In each breaker pole, a push link carries the hand's force from the lever's drum to a small catch. It works in compression, with up to 52 N, and turns in both ends at every switching.

Heights are from the pole's outer side.

- Drum: a blind hole, 1.9 mm across at its bottom, from its face at height 19.5 down to 15.5.
- Catch: a through hole, 1.9 mm across, from 19.2 down to 16.2. Another moving part lies below it, at 16.0.
- The hole axes are parallel, and must stand 14.9 mm apart.
- A rib of the cover crosses above at height 22.5. It can serve to keep the link in.

The link is dropped in from above as one of the last pieces, with no room for separate fixings. Dry, indoor, no lubrication later. Make it for 400,000 a year.

Both holes open the same way and the cover closes over them, so a plain U of wire does the job. The rib keeps it in with 0.2 mm to spare.

The wire is 1.8 mm for the 1.9 mm holes, with 14.9 mm between the legs' axes. The legs end at height 16.4, so they fill 2.8 mm of the catch and stay 0.4 mm off the part below.

The span runs at height 21.4, about 3.6 mm above the middle of the holes, so the push also bends it: 52 x 3.6 = 187 N mm. On a section modulus of π x 1.8³ / 32 = 0.57 mm³ that is about 330 MPa. Soft wire would have almost nothing in hand. I use C45, bent soft and then hardened to about 35 HRC, and zinc plated.

The corners' centre-line radius of 1.8 mm starts the curve at height 19.6, just clear of the drum's face.

CAD program (CadQuery, mm):

```python
"""Link. X runs from the drum's leg to the catch's. Z = 0 is the span's centre line, at height 21.4 in the pole; the legs point down."""

import math

import cadquery as cq

HANDLE = cq.Vector(61.5, 31.25)
SWING = 61
PIVOT = cq.Vector(50.5, 56)
CRANK_R, CRANK_ON, LINK_D, LINK_Z = 4.8, 98, 1.8, 21.4
LINK_EYE = cq.Vector(10.3, -5.1)
LEVER_Z = 16.2


def crank_at(handle):
    angle = math.radians(CRANK_ON - SWING + handle)
    return HANDLE + cq.Vector(CRANK_R * math.cos(angle), CRANK_R * math.sin(angle))


LINK_L = (PIVOT + LINK_EYE - crank_at(SWING)).Length
LINK_LEG = LINK_Z - LEVER_Z - 0.2

path = (
    cq.Workplane("XZ")
    .moveTo(0, -LINK_LEG)
    .lineTo(0, -LINK_D)
    .tangentArcPoint((LINK_D, 0), relative=False)
    .lineTo(LINK_L - LINK_D, 0)
    .tangentArcPoint((LINK_L, -LINK_D), relative=False)
    .lineTo(LINK_L, -LINK_LEG)
)

link = cq.Workplane("XY", origin=(0, 0, -LINK_LEG)).circle(LINK_D / 2).sweep(path)

result = link
```
